Four small motors lie side by side across a toy's power block, between two of these parts, which are alike and face each other. x runs from the block's middle, h is height above the floor, y is distance from the middle plane.

- Motors: x ±8.2 and ±24.6, h 37.1; end faces at y 12.5; bosses 6.1 mm across, 1.6 long; 15.1 mm wide across flats, but 14.1 on the rear 5 mm. Neighbours point opposite ways. They must not turn.
- Steel gear pins, 2 x 17 mm: x ±16.4, ±26.35, ±36.3, h 32.0; they stand unaided during assembly. Up to 24 N across the outermost.
- Output stubs, acetal, 2.85 mm: x ±40, h 42; they turn.
- Gears on the pins and stubs begin at y 14.95. The motors' pinions, 5.8 mm across, are pressed on beforehand and pass through the plate; they begin at y 14.7.
- A cover is carried at three places: x ±27.5, h 42.6, and x 0, h 32.0; its seats there open at y 26.9, 3.65 mm wide and 0.6 deep. Thread-forming screws, 1.7 x 5 mm, hold it, and hold the two plates together.
- A circuit board's underside lies at h 53.6.
- Motor leads must stay off the gears.
- Above h 46.3 the case's bosses and pins reach in to y 24.1.
- 60,000 a year.

One plate places the inner end of every shaft, so the centre distances there depend on one mould half and not on assembly. It is nylon, 2.2 mm thick: tough, and a good bearing for acetal stubs.

Bores of 6.2 mm take the motors' bosses. A 1.1 mm rib stands in each gap between an inner and an outer motor, 0.1 mm from the one whose front is at this plate, and stops it from turning. The opposite plate's rib stops the other. The gear pins sit 1.8 mm deep in bores 0.02 tight, just enough to stand while the gears go on. A 1 mm hole behind each lets it be pushed out again.

Three posts carry the cover's seats and its screws. One long post beside the motors enters a seat in the opposite plate. As the plates are alike and face each other, each has one post and one seat, and one mould serves both.

A shelf over the gears with a cheek at each end forms a tray for the leads, and three upstands carry the board. Everything stands square to the plate, so the mould needs no slides.

The part in CadQuery (millimetres):

```python
"""Gear plate. Two alike hold the four motors by both bearing bosses. Each carries the pins of two gear trains, and the board on three upstands.
Here y is the height above the floor, the brief's h, and z is the distance from the middle plane, the brief's y. Names that end in _Z or _z are heights, as is the z of a pair (x, z), and those in _Y are distances from that plane."""

import math
import cadquery as cq

M = 8  # pitch of the toy's building grid
PLAY = 0.1  # clearance
DRAFT = 0.6
SLOPE = math.tan(math.radians(DRAFT))
WHEEL_R = 34
AXLE_Z = WHEEL_R
OUTPUT_Z = AXLE_Z + M  # height on that grid; the output stubs lie at OUTPUT_Z
OUTPUT_X = 5 * M
SMALL_L = 5
SMALL_PILOT = 1.4
SMALL_CLEARANCE = 2
SMALL_BOSS = 3.8
LEAD_IN = 0.3
MESH_CENTRES = [9.7, 9.95, 9.95, 10.7]  # from the motor on: 60 to 1
GEAR_PIN_D = 2
GEAR_PIN_SEAT = 1.8
GEAR_PIN_GRIP = 0.02
MOTOR_FLATS = 15.1
MOTOR_BOSS = 6.1
MOTOR_PITCH = 16.4
GEAR_PINS_X = [MOTOR_PITCH + sum(MESH_CENTRES[1:k]) for k in (1, 2, 3)]  # the first lies amid an inner and an outer motor
GEAR_PIN_Z = OUTPUT_Z - math.sqrt(MESH_CENTRES[-1] ** 2 - (OUTPUT_X - GEAR_PINS_X[-1]) ** 2)
MOTOR_Z = GEAR_PIN_Z + math.sqrt(MESH_CENTRES[0] ** 2 - (MOTOR_PITCH / 2) ** 2)
STUB_D = 3
PLATE_Y, COVER_Y, PLATE_RIM = (12.6, 14.8), (28.3, 30.4), 2.8  # faces of a gear plate and its cover, and their width round a hole
COVER_SCREWS = [(-27.5, 42.6), (0, GEAR_PIN_Z), (27.5, 42.6)]
COVER_PAD, SPIGOT = 1.4, 0.6  # height of the cover's pads, and how deep a boss stands in its seat
TIE_AT = (35.2, 39)  # each plate has a post that is screwed to the other
HOOD_X, HOOD_Z, HOOD_T, CHEEK_Y, UPSTAND_W = 31, 43.3, 1, 23.4, 3  # tray over the gears, in which the motors' leads lie
MOTOR_RIB_H = 3
BOARD_Z = 53.6
LEFT, RIGHT = -1, 1


def level(z, way=1):
    """The sketch plane at the distance z from the middle plane, facing away from it or toward it."""
    return cq.Plane(origin=(0, 0, z), xDir=(1, 0, 0), normal=(0, 0, way))


def block(x0, x1, y0, y1, z0, z1):
    """A block that has its size at z0 and narrows by the draft toward z1."""
    way = 1 if z1 > z0 else -1
    return (
        cq.Workplane(level(z0, way))
        .moveTo((x0 + x1) / 2, way * (y0 + y1) / 2)
        .rect(abs(x1 - x0), abs(y1 - y0))
        .extrude(abs(z1 - z0), taper=DRAFT)
    )


def peg(x, y, d, z0, z1):
    """A round boss or hole that has its size at z0 and narrows by the draft toward z1."""
    way = 1 if z1 > z0 else -1
    return cq.Workplane(level(z0, way)).moveTo(x, way * y).circle(d / 2).extrude(abs(z1 - z0), taper=DRAFT)


CORNERS = [(end, side) for end in (-1, 1) for side in (LEFT, RIGHT)]


def motor_x(end, side):
    """Two motors on one diagonal lie in the middle of the block, the other two beside them."""
    return end * MOTOR_PITCH * (0.5 if end == side else 1.5)


def bore(d, mouth, floor, places):
    """Holes without draft, each with a lead-in at its mouth."""
    way = 1 if floor > mouth else -1
    room = (
        cq.Workplane("XZ")
        .polyline([(0, mouth), (d / 2 + LEAD_IN, mouth), (d / 2, mouth + way * LEAD_IN), (d / 2, floor), (0, floor)])
        .close()
        .revolve(360, (0, 0, 0), (0, 1, 0))
        .val()
    )
    return cq.Workplane("XY").pushPoints(places).eachpoint(lambda place: room.moved(place))


GEAR_PINS = [(end * x, GEAR_PIN_Z) for end in (-1, 1) for x in GEAR_PINS_X]
OUTPUTS = [(end * OUTPUT_X, OUTPUT_Z) for end in (-1, 1)]
MOTORS = [(motor_x(*corner), MOTOR_Z) for corner in CORNERS]
PAD_Y = COVER_Y[0] - COVER_PAD

(inner, outer), (tie_x, tie_z), rib = PLATE_Y, TIE_AT, (MOTOR_PITCH - MOTOR_FLATS) / 2 - PLAY
foot = GEAR_PIN_Z - PLATE_RIM
plate_ = (
    cq.Workplane(level(inner))
    .moveTo(0, (foot + HOOD_Z) / 2)
    .rect(2 * (OUTPUT_X + PLATE_RIM), HOOD_Z - foot)
    .extrude(outer - inner)
    .edges("|Z")
    .fillet(PLATE_RIM)
    .pushPoints(OUTPUTS)
    .circle(STUB_D / 2 + 2)
    .extrude(outer - inner)
    .pushPoints(COVER_SCREWS[::2])  # the middle one lies within the plate
    .circle(PLATE_RIM)
    .extrude(outer - inner)
    .pushPoints([(k * (HOOD_X - UPSTAND_W / 2), (HOOD_Z + BOARD_Z) / 2) for k in (-1, 0, 1)])
    .rect(UPSTAND_W, BOARD_Z - HOOD_Z)
    .extrude(outer - inner)
)
plate_ = plate_.union(block(-HOOD_X, HOOD_X, HOOD_Z - HOOD_T, HOOD_Z, outer, PAD_Y - 2 * PLAY))
for end in (-1, 1):
    plate_ = plate_.union(block(end * (HOOD_X - HOOD_T), end * HOOD_X, HOOD_Z - HOOD_T / 2, BOARD_Z - 1, outer, CHEEK_Y))
    plate_ = plate_.union(
        block(end * MOTOR_PITCH - rib, end * MOTOR_PITCH + rib, GEAR_PIN_Z + GEAR_PIN_D / 2, HOOD_Z, inner, inner - MOTOR_RIB_H)
    )  # keeps two motors from turning
for x, z in COVER_SCREWS:
    plate_ = plate_.union(peg(x, z, SMALL_BOSS, outer, PAD_Y + SPIGOT))
    plate_ = plate_.cut(peg(x, z, SMALL_PILOT, PAD_Y + SPIGOT, PAD_Y + SPIGOT - SMALL_L))
plate_ = (
    plate_.union(peg(tie_x, tie_z, SMALL_BOSS, inner, -inner - SPIGOT))
    .cut(peg(tie_x, tie_z, SMALL_PILOT, -inner - SPIGOT, SMALL_L - inner - SPIGOT))
    .cut(bore(SMALL_BOSS - 4 * inner * SLOPE + PLAY, inner, inner + SPIGOT, [(-tie_x, tie_z)]))
    .cut(bore(MOTOR_BOSS + PLAY, inner, outer, MOTORS))
    .cut(bore(STUB_D, outer, inner, OUTPUTS))
    .cut(bore(GEAR_PIN_D - GEAR_PIN_GRIP, outer, outer - GEAR_PIN_SEAT, GEAR_PINS))  # just tight enough to stand the pins in
    .cut(cq.Workplane(level(inner)).moveTo(-tie_x, tie_z).circle(SMALL_CLEARANCE / 2).extrude(outer - inner))
    .cut(cq.Workplane(level(inner)).pushPoints(GEAR_PINS).circle(GEAR_PIN_D / 4).extrude(outer - inner))  # a pin is pushed out from behind
)

result = plate_
```
